A laboratory instrument takes its sample plate on a sprung drawer. The user pushes the drawer's front to release it, and pushes again to shut it. Design that front. Sizes in mm: x back from the housing seam, y left from the middle seen from the front, z up from the bench.

- Needed: 1,200 a year.
- Fill the opening between a door edge at z = 177.5, a shelf at z = 130.5 and side pieces at y = ±117, without rubbing.
- Follow their common bow: radius 550, foremost at x = -72.
- The drawer frame ends at x = -40. It is 197 wide, lies between z = 137 and 166, and has 4.8 holes at y = ±55, z = 143 in a 2.5 thick plate. Hide this end.
- The drawer moves 3 inward from shut; the fixed bezel face is at x = -16.
- Show the finger where to push, near the opening spring's line at y = -86. Push: up to 20 N.
- Wiped with water and 70% ethanol.

Pushing away from the spring's line would tend to skew the drawer. A shallow dimple therefore marks the place at y = -81, only 5 mm from that line. It is about 20 mm across and 1.5 mm deep, which leaves half of the 3 mm wall behind it.

The front is an open-backed shell, 232 x 45 mm, with 1 mm to each neighbour. Its rim reaches x = -21, so it covers the last 19 mm of the frame. That leaves 5 mm to the bezel with the drawer shut, and still 2 mm after the 3 mm release push.

Injection moulding in PC-ABS V0 gives the bowed face and the fixing points in one piece at 1,200 a year. The skirt tapers by 0.6° so that it leaves the mould. Two bosses stand on the frame's plate at x = -40 and take screws from behind, which keeps the face free of heads. They are cored down to the wall to avoid thick lumps. Even so, each boss is 2.8 mm thick at its root, against a usual limit of about 60% of the 3 mm face, or 1.8 mm. On the full face, the largest ball that fits inside the plastic there would measure 3 + 2.8² / (4 x 3) = 3.7 mm, and sink marks would be likely to show in front. The face is therefore thinned from behind to 2 mm, at the bottom of each core and in a ring 2 mm wide round each boss. The ball then measures 2 + 2.8² / (4 x 2) = 3.0 mm, no more than the face elsewhere, so any mark should be faint.

CAD program (CadQuery, mm):

```python
"""Drawer front."""

from math import hypot, radians, sqrt, tan
import cadquery as cq

NOSE, BOW_R = 72, 550
WALL, THIN, FINE_DRAFT = 3, 2, 0.6
RELIEF_D = 13.2  # leaves a ring 2 wide round a boss's root
BEZEL_X, GAP = -16, 1
BAND_Z, BAND_H, DRAWER_W = 154, 45, 232
DIMPLE_Y, DIMPLE_R, DIMPLE_DEEP = -81, 34, 1.5
OVERTRAVEL = 3
TRAY_X0 = -40
TRAY_T = 2.5
DRAWER_X = BEZEL_X - OVERTRAVEL - 2 * GAP
BACK = (1, 0, 0)
FRONT = (-1, 0, 0)
LEFT = (0, 1, 0)
UP = (0, 0, 1)
BOTH = (-1, 1)
FASCIA_SCREWS = [(TRAY_X0 + TRAY_T, s * 55, 143) for s in BOTH]


def skin(inset):
    """The bowed front at the height of the band, or the same so far inside."""
    return (
        cq.Workplane("XY", origin=(BOW_R - NOSE, 0, BAND_Z - BAND_H))
        .circle(BOW_R - inset)
        .extrude(2 * BAND_H)
    )


def band_body(inset, x, y, w):
    return (
        cq.Workplane(cq.Plane((x, y, BAND_Z), LEFT, FRONT))
        .rect(w - 2 * inset, BAND_H - 2 * inset)
        .extrude(NOSE + 1, taper=FINE_DRAFT)
        .intersect(skin(inset))
    )


def boss(screw, under, lead=0.8):
    """Boss for a 4.2 screw, from under the head to the skin, cored down to the wall."""
    slope = tan(radians(FINE_DRAFT))
    return (
        cq.Workplane(cq.Plane(screw, LEFT, UP))
        .polyline([
            (4.4 / 2, under),
            (8 / 2, under),
            (8 / 2 + (NOSE - under) * slope, NOSE),
            (3.5 / 2 - (NOSE - under - lead) * slope, NOSE),
            (3.5 / 2, under + lead),
            (4.4 / 2, under + lead),
        ])
        .close()
        .revolve(360, (0, 0), (0, 1))
        .intersect(skin(THIN - 1))
    )


def relief(screw):
    """Thins the face from behind, under a boss and in a ring round it, against sink marks."""
    r = RELIEF_D / 2
    return (
        cq.Workplane(cq.Plane(screw, LEFT, UP))
        .polyline([(0, 0), (r, 0), (r - NOSE * tan(radians(FINE_DRAFT)), NOSE), (0, NOSE)])
        .close()
        .revolve(360, (0, 0), (0, 1))
        .intersect(skin(THIN))
    )


def on_bow(y, offset=0):
    """A point on the bowed face, or so far out from it."""
    out = cq.Vector(-sqrt(BOW_R**2 - y**2), y, 0)
    return cq.Vector(BOW_R - NOSE, 0, BAND_Z) + out * ((BOW_R + offset) / hypot(out.x, out.y))


front = band_body(0, DRAWER_X, 0, DRAWER_W).cut(band_body(WALL, DRAWER_X, 0, DRAWER_W))

dimple = cq.Workplane(
    cq.Plane(on_bow(DIMPLE_Y, DIMPLE_R - DIMPLE_DEEP), FRONT, UP)
).sphere(DIMPLE_R)
front = front.cut(dimple)

for screw in FASCIA_SCREWS:
    front = front.cut(relief(screw)).union(boss(screw, TRAY_T))

result = front
```
